The shoulder motor of a robot drives its oil-filled reducer through this pinion, at up to 3,250 rpm and 23 N m at peak. From the motor's flange, the shaft is 24 mm in diameter and 50 mm long, with a key 8 mm wide lying from 6 to 34 mm and an M6 thread in its end. A lip seal for a 38 mm journal touches at 8 to 9.5 mm, and a 43 mm bore surrounds the pinion as far as 46 mm. Three gears of module 1 with 62 teeth, 9 mm wide, stand round it on an 82 mm circle with their middle at 79.5 mm. Oil must not pass the seal; 1,000 a year.

An 82 mm circle with 62-tooth gears leaves 20 teeth for the pinion. At 23 N m the pitch circle carries 2.3 kN, shared by three gears: 770 N each, or about 270 MPa at the tooth root over the 9 mm in mesh. That suits case-hardened 16MnCr5. The teeth are 12 mm wide, so they cover the 9 mm gears with 1.5 mm to spare at each side.

The hub is the 38 mm seal journal itself, hardened and ground, with a 20 degree lead-in for the lip. Between hub and teeth a neck of 17 mm, just under the 17.5 mm root circle, runs for 19 mm so that the hob clears the hub. At peak it sees about 24 MPa in torsion.

The keyway is blind, so a 33 mm groove at its end takes the tool's run-out. Past the shaft only a 6.6 mm hole goes on, for a long M6 screw that pulls the pinion against the shaft's end. This hole opens into the oil, which could creep along the screw and out through the keyway, past the lip seal. A bonded sealing washer, 11 mm across and 1 mm thick, must therefore lie under the screw's head.

The model, in build123d:

```python
"""A2 pinion."""

import math
from functools import cache
from typing import NamedTuple
from build123d import *

WAYS = {"+X": (1, 0, 0), "-X": (-1, 0, 0), "+Y": (0, 1, 0), "-Y": (0, -1, 0), "+Z": (0, 0, 1), "-Z": (0, 0, -1)}
PITCH = {3: 0.5, 4: 0.7, 5: 0.8, 6: 1, 8: 1.25, 10: 1.5, 12: 1.75, 16: 2, 20: 2.5}  # ISO 261
CLEAR = {3: 3.4, 4: 4.5, 5: 5.5, 6: 6.6, 8: 9, 10: 11, 12: 13.5, 16: 17.5, 20: 22}  # ISO 273
LEAD = 0.5  # lead-in chamfer
SEAL_LEAD, LIP_LEAD = (1, 30), (1.5, 20)  # width and angle of the lead-in of a bore that takes a seal, and of a hub that enters a lip, DIN 3760
POINT = math.tan(math.radians(20)) / 2  # height of a 140 degree drill point, per diameter


def at(x=0, y=0, z=0, way="+Z", across=None):
    """The plane through a point that looks along way."""
    return Plane((x, y, z), x_dir=WAYS[across or ("+Y" if way[1] == "X" else "+X")], z_dir=WAYS[way])


def polar(radius, angle):
    return radius * math.cos(math.radians(angle)), radius * math.sin(math.radians(angle))


def ring(pcd, count, start=0):
    return tuple(polar(pcd / 2, start + 360 * k / count) for k in range(count))


class Seat(NamedTuple):
    """A stepped bore, (d, depth) from the widest on, with a lead-in at its mouth; sealed: the steps that take a seal."""
    plane: Plane
    steps: tuple
    sealed: tuple = ()

    def lead(self, k):
        """The width and the angle of the lead-in of step k."""
        return SEAL_LEAD if k in self.sealed else (LEAD * (k == 0), 45)


class Notch(NamedTuple):
    """A 90 degree groove along the plane's x axis."""
    plane: Plane
    length: float = 8
    depth: float = 1.5


class Pocket(NamedTuple):
    """A milled recess whose floor is the plane; island: a round boss that is left standing at the plane's origin."""
    plane: Plane
    circles: tuple
    height: float
    island: float = 0


class Round(NamedTuple):
    """A turned shape along z: from start on, steps (d, to z) outside and inside. relief: a groove (d, from, to) in the bore; lip: the first step enters a lip seal."""
    start: float
    outside: tuple
    inside: tuple = ()
    relief: tuple = ()
    lip: bool = False


class Keyway(NamedTuple):
    """A DIN 6885 groove on the +x side of a bore; to: its floor, from the axis."""
    width: float
    to: float
    start: float
    end: float


class Splines(NamedTuple):
    """Involute splines along z, with a tooth of the shaft on +x: hobbed on a shaft, or broached through a hub."""
    teeth: int
    start: float
    end: float
    hub: bool = False
    module: float = 0.5
    backlash: float = 0.03

    @property
    def tip(self):
        return (self.teeth + 2) * self.module

    @property
    def bore(self):
        return (self.teeth - 2) * self.module

    @property
    def steps(self):
        """The shaft's end before hobbing, and the neck into which the hob runs out."""
        return (self.tip, self.end), (self.bore - self.module, self.end + 10)


class Motor(NamedTuple):
    side: float
    length: float
    pilot: float
    pcd: float
    screw: int
    hole: float
    flange: float
    shaft: float
    shaft_length: float
    key: float
    key_length: float
    centre_screw: int
    socket: float
    angled: bool
    grooves: tuple = ()

    @property
    def holes(self):
        return ring(self.pcd, 4, 45)

    @property
    def key_top(self):
        return self.shaft / 2 + 0.4 * self.key

    def mouth(self, k):
        """The mouth of the power (0) or resolver (1) socket."""
        y = (k - 0.5) * (self.socket + 12)
        if self.angled:
            return at(self.side / 2 + self.socket - 3, y, self.length - 62, "-Z")
        return at(self.side / 2 + 16, y, self.length - 42, "+X")


class Reducer(NamedTuple):
    """A two-stage cycloidal unit. z = 0 is the face that its case lies on, +z its output."""
    d: float
    flange: float
    spigot: float
    spigot_length: float
    nose: float
    carrier: float
    face: float
    case_pcd: float
    case_screw: int
    carrier_pcd: float
    carrier_screw: int
    case_pins: tuple = ()

    @property
    def case_holes(self):
        return ring(self.case_pcd, 16, 11.25)

    @property
    def carrier_holes(self):
        return tuple(polar(self.carrier_pcd / 2, a + b) for a in range(0, 360, 90) for b in (-20, 0, 20))

    @property
    def dowel(self):
        return polar(self.carrier_pcd / 2, 45)

    @property
    def gear_plane(self):
        """The middle of the spur stage."""
        return -self.spigot_length - 6.5


MAIN_MOTOR = Motor(side=120, length=225, pilot=110, pcd=145, screw=8, hole=9, flange=12, shaft=24, shaft_length=50, key=8, key_length=28, centre_screw=6, socket=26, angled=True)
SUN_TEETH = 20
SPUR_MODULE = 1
SPUR_BACKLASH = 0.08
MAIN_REDUCER = Reducer(d=221, flange=24, spigot=186, spigot_length=22, nose=40, carrier=160, face=48, case_pcd=204, case_screw=10, carrier_pcd=136, carrier_screw=12,
                       case_pins=ring(204, 4, 67.5)[:2])
HUB_GAP, PINION_WIDTH, PINION_NECK, HOB_RUN_OUT = 5, 12, 17, 0.5  # the run-out as a share of the hub's diameter
MAIN_HUB = 38
SHOULDER_RIGHT = -50
A2_MOTOR_Y = 58


def pinion(motor, hub, reach):
    """The blank of an input pinion, z from the motor's flange; reach: to the middle of its teeth"""
    teeth = reach - PINION_WIDTH / 2
    return Round(HUB_GAP, ((hub, teeth - HOB_RUN_OUT * hub), (PINION_NECK, teeth), ((SUN_TEETH + 2) * SPUR_MODULE, teeth + PINION_WIDTH)),
                 ((motor.shaft, motor.shaft_length), (CLEAR[motor.centre_screw], teeth + PINION_WIDTH)), keyway_relief(motor), True)


def motor_keyway(motor):
    return Keyway(motor.key, motor.key_top + 0.3, HUB_GAP, HUB_GAP + motor.key_length + 3)


def keyway_relief(motor):
    """The groove at the end of a blind keyway, into which the slotting tool and its chip run out."""
    way = motor_keyway(motor)
    return math.ceil(math.hypot(2 * way.to, way.width)), way.end - 1, way.end + 3


A2_PINION = pinion(MAIN_MOTOR, MAIN_HUB, A2_MOTOR_Y - SHOULDER_RIGHT + MAIN_REDUCER.gear_plane)


def outline(circles, grow=0.0):
    """The face inside a band that is drawn round circles (x, y, r), taken counter-clockwise."""
    circles = [(Vector(x, y), r + grow) for x, y, r in circles]
    if len(circles) == 1:
        return Face(Wire.make_circle(circles[0][1], Plane(circles[0][0])))
    pairs = list(zip(circles, circles[1:] + circles[:1]))
    normals = [math.degrees(math.atan2((b - a).Y, (b - a).X) - math.acos((p - q) / (b - a).length)) for (a, p), (b, q) in pairs]
    edges = []
    for ((a, p), (b, q)), before, after in zip(pairs, normals[-1:] + normals, normals):
        turn = (after - before) % 360 - 360 * (p < 0)
        edges.append(Edge.make_three_point_arc(*(a + Vector(polar(p, before + turn * t)) for t in (0, 0.5, 1))))
        edges.append(Edge.make_line(a + Vector(polar(p, after)), b + Vector(polar(q, after))))
    return Face(Wire(edges))


def prism(circles, plane, height, grow=0.0):
    return Solid.extrude(plane * outline(circles, grow), plane.z_dir * height)


def revolved(points, plane=Plane.XY, radius=0.0):
    """The solid of a section (r, z) about the plane's normal; radius rounds its corners off the axis."""
    face = Face(Wire.make_polygon([(r, 0, z) for r, z in points]))
    if radius:
        face = face.fillet_2d(radius, [v for v in face.vertices() if v.X > 0])
    return plane * Solid.revolve(face, 360, Axis.Z)


def tube(d, start, end, bore=0.0, plane=Plane.XY):
    return revolved([(bore / 2, start), (d / 2, start), (d / 2, end), (bore / 2, end)], plane)


def lead_length(width, angle):
    return width / math.tan(math.radians(angle))


def contour(start, steps, sense, ends=(True, True), lip=False):
    """The points (r, z) along steps, with a lead-in on each edge. sense: 1 outside, -1 in a bore."""
    points, sizes = [], [d for d, _ in steps]
    for k, (d, end) in enumerate(steps):
        drilled = sense < 0 and d <= CLEAR[8]
        first = not drilled and (ends[0] if k == 0 else sense * (d - sizes[k - 1]) > 2.5 * LEAD)
        last = not drilled and (ends[1] if k == len(steps) - 1 else sense * (d - sizes[k + 1]) > 2.5 * LEAD)
        points += [(d / 2 - sense * LEAD, start), (d / 2, start + LEAD)] if first else [(d / 2, start)]
        wide, long = (LIP_LEAD[0], round(lead_length(*LIP_LEAD), 1)) if lip and k == 0 else (LEAD, LEAD)
        points += [(d / 2, end - long), (d / 2 - sense * wide, end)] if last else [(d / 2, end)]
        start = end
    return points


def contours(shape):
    """The outer and the inner contour of a turned shape; a bore that ends short is blind."""
    return contour(shape.start, shape.outside, 1, lip=shape.lip), contour(shape.start, shape.inside, -1, (True, bool(shape.inside) and shape.inside[-1][1] == shape.outside[-1][1]))


def turned(shape):
    outer, inner = contours(shape)
    if not inner or inner[-1][1] < outer[-1][1]:
        inner = [*inner, (0, inner[-1][1] if inner else shape.start), (0, outer[-1][1])]
    body = revolved(outer + inner[::-1])
    return body - tube(*shape.relief) if shape.relief else body


def pilot_hole(holes):
    """The drill that goes before a tap or reamer, and its depth."""
    if holes.kind == "tapped":
        return round(holes.d - PITCH[holes.d] + 0.01, 1), holes.depth + 2 * PITCH[holes.d]
    return (holes.d - 0.2, holes.depth + 1) if holes.kind == "reamed" else (holes.d, holes.depth)


def cutters(cut):
    """The solids that a feature takes away."""
    if isinstance(cut, Pocket):
        recess = prism(cut.circles, cut.plane, cut.height)
        return [recess - tube(cut.island, -1, cut.height + 1, plane=cut.plane) if cut.island else recess]
    if isinstance(cut, Seat):
        points, top = [(0, 0.2)], 0
        for k, (d, depth) in enumerate(cut.steps):
            wide, angle = cut.lead(k)
            mouth = (d / 2 + wide + 0.2 / lead_length(1, angle), 0.2) if k == 0 else (d / 2 + wide, -top)
            points += [mouth] * (wide > 0) + [(d / 2, -top - lead_length(wide, angle)), (d / 2, -depth)]
            top = depth
        return [revolved([*points, (0, -top)], cut.plane)]
    if isinstance(cut, Notch):
        ends = tuple((side * cut.length / 2, 0, cut.depth) for side in (-1, 1))
        return [cut.plane * Solid.make_loft([Pos(0, 0, z) * outline(ends, z).outer_wire() for z in (0.05 - cut.depth, 0.5)], True)]
    if isinstance(cut, Keyway):
        return [Solid.make_box(cut.to, cut.width, cut.end - cut.start, Plane((0, -cut.width / 2, cut.start)))]
    if isinstance(cut, Splines):
        teeth = Solid.extrude(Pos(0, 0, cut.start) * spline_outline(cut), (0, 0, cut.end - cut.start))
        return [teeth if cut.hub else tube(cut.tip + 2, cut.start, cut.end) - teeth]
    drill, depth = pilot_hole(cut)
    points = [(0, cut.spot[1]), (cut.spot[0] / 2, cut.spot[1]), (cut.spot[0] / 2, 0)] if cut.spot else [(0, 0)]
    points += [(cut.d / 2, 0), (cut.d / 2, -cut.depth)] + [(drill / 2, -cut.depth), (drill / 2, -depth)] * (drill < cut.d) + [(0, -depth - POINT * drill)]
    return [place * revolved(points) for place in cut.places()]


def machine(*cuts):
    """Takes the features out of the part that is being built."""
    if cuts:
        add([solid for cut in cuts for solid in cutters(cut)], mode=Mode.SUBTRACT)


def involute(pitch_radius, radius):
    """How far a 20 degree flank has turned at radius since the pitch circle, in radians."""
    angles = [math.acos(min(pitch_radius * math.cos(math.radians(20)) / r, 1)) for r in (radius, pitch_radius)]
    return math.tan(angles[0]) - angles[0] - math.tan(angles[1]) + angles[1]


@cache
def spur_outline(teeth, module=SPUR_MODULE, backlash=SPUR_BACKLASH, addendum=1.0):
    """A spur gear's section, with a tooth on +x."""
    pitch = teeth * module / 2
    root, tip = pitch - 1.25 * module, pitch + addendum * module
    foot = max(root, pitch * math.cos(math.radians(20)))
    flank = [(r, math.degrees((math.pi * module / 4 - backlash / 2) / pitch - involute(pitch, r))) for r in (foot, pitch, tip)]
    edges = []
    for a in (360 * k / teeth for k in range(teeth)):
        edges += [Edge.make_three_point_arc(*(polar(r, a + side * half) for r, half in flank)) for side in (-1, 1)]
        edges += [Edge.make_line(polar(root, a + side * flank[0][1]), polar(foot, a + side * flank[0][1])) for side in (-1, 1) if foot > root]
        edges += [Edge.make_line(polar(tip, a - flank[2][1]), polar(tip, a + flank[2][1])), Edge.make_line(polar(root, a + flank[0][1]), polar(root, a + 360 / teeth - flank[0][1]))]
    return Face(Wire(edges))


def spline_outline(size):
    """The section of a splined shaft, or of the room for it in a hub."""
    return spur_outline(size.teeth, size.module, *((0, 1.25) if size.hub else (size.backlash,)))


blank = A2_PINION
motor = MAIN_MOTOR

with BuildPart() as gear:
    add(turned(blank))
    with BuildSketch(Plane.XY.offset(blank.outside[1][1])):
        Circle(SUN_TEETH * SPUR_MODULE)
        add(spur_outline(SUN_TEETH), mode=Mode.SUBTRACT)
    extrude(amount=PINION_WIDTH, dir=(0, 0, 1), mode=Mode.SUBTRACT)
    machine(motor_keyway(motor))

result = gear.part
```
